A toy's spring gear needs a shaft to turn on, between two stainless plates.

Positions along the shaft, from the toy's mid-plane:
- The gear has a 2.35 mm square bore from −5 to 6.8 mm. From −7.6 to −5 mm that square is cut to a 2.85 mm round at its corners. The gear must not turn or creep on the shaft.
- The plates are 0.5 mm thick, with 3 mm round holes, at −8.3 to −7.8 mm and 7 to 7.5 mm.
- Nothing limits the length within 13 mm of the mid-plane.
- The spring pulls sideways with about 11 N at −3.6 mm.
- It turns about four times per run, at some 26 rpm, with a drop of oil.
- 50,000 a year; fitted with a hand press.

The gear's bore is square, so I start from drawn 2.4 mm square bar: its flats hold the gear with 0.05 mm of interference and need no machining. C45 is ample, since the spring's 11 N bends it to about 11 x 4.45 x 10.85 / 15.3 / 1.63 = 21 MPa at worst, when a corner of the turning square faces the pull.

A square can't run in a 3 mm hole, because its corners measure 3.4 mm across. Outside −5 and 6.5 mm they are turned to 2.9 mm, which leaves 0.1 mm of play. Four arcs of about 0.55 mm remain to bear on the hole. At this slow speed, with oil, that is enough, and less metal comes off than in turning a full round.

The turned length on the left also passes the rounded part of the gear's bore. The bar is 21 mm long, so both ends stand out past the plates, and each tip has a 0.3 mm chamfer to find its hole.

CAD program (FreeCAD, mm):

```python
"""Arbor. Drawn square bar. Toward each end its corners are turned round, and run in the wall."""

import FreeCAD as App
import Part
from FreeCAD import Vector

RUNNING_PLAY = 0.1
AXLE_POINT = 0.3
ARBOR_AF, ARBOR_LENGTH, ARBOR_HOLE = 2.4, 21, 3
JOURNAL_D = ARBOR_HOLE - RUNNING_PLAY  # the square's corners are turned to this where it runs in the walls
ARBOR_SEAT = (-5, 6.5)  # the full square, in the main gear


end, journal, corners = ARBOR_LENGTH / 2, JOURNAL_D / 2, ARBOR_AF
arbor = Part.makeBox(ARBOR_AF, ARBOR_AF, ARBOR_LENGTH, Vector(-ARBOR_AF / 2, -ARBOR_AF / 2, -end))
for shoulder, tip in zip(ARBOR_SEAT, (-end, end)):
    point = tip - AXLE_POINT * tip / end
    outline = [(journal, shoulder), (corners, shoulder), (corners, tip), (journal - AXLE_POINT, tip), (journal, point)]
    profile = Part.Face(Part.makePolygon([Vector(x, 0, z) for x, z in outline + outline[:1]]))
    arbor = arbor.cut(profile.revolve(Vector(0, 0, 0), Vector(0, 0, 1), 360))

result = arbor
Part.show(result)
```
